Plastic wall panels stand in edge slots of a cabinet's floor and roof plates. Something small has to keep each tab from coming out sideways.

- Plate: 6 mm thick. The slot holds a tab 10 mm wide, flush with the plate's edge.
- Beside each slot, 9.5 mm from the tab's middle, an M3 thread 8 mm deep goes into the plate's edge at half its thickness.
- The panel's face runs on above or below the plate, in the same plane.
- Load: 50 N outward on the tab.
- Visible on the cart's outside, touched by hands and wiped with disinfectant.
- Each cart has 14 such tabs; 1,400 are needed a year.

At 1,400 a year a stamping tool isn't worth it. The clip is a flat piece, laser cut from 1.5 mm stainless 304, which takes disinfectant without a coat. Tumbling rounds the edges that hands touch.

It is 20 x 12 mm. The 3.4 mm hole sits 5 mm from one end, so the other end reaches 15 mm past the screw and covers the whole tab, with 0.5 mm to spare. Being 12 mm high on a 6 mm plate, it also reaches 3 mm past the plate, over the panel's face.

The tab pushes 6.6 mm outside the edge of the screw's head: 50 × 6.6 / (12 × 1.5² / 6) = 73 MPa, well below the yield of 304. The corners are rounded to 2 mm.

CAD program (OpenSCAD, mm):

```openscad
// Panel clip.

$fn = 96;

clip = [20, 12, 1.5];
clear_3 = 3.4;
corner_r = 2;
eps = 0.01;

module clip_blank() {
    difference() {
        translate([5 - clip[0] / 2, 0])
            offset(r = corner_r)
                square([clip[0] - 2 * corner_r, clip[1] - 2 * corner_r], center = true);
        circle(d = clear_3);
    }
}

t = clip[2];

linear_extrude(height = t)
    clip_blank();
```
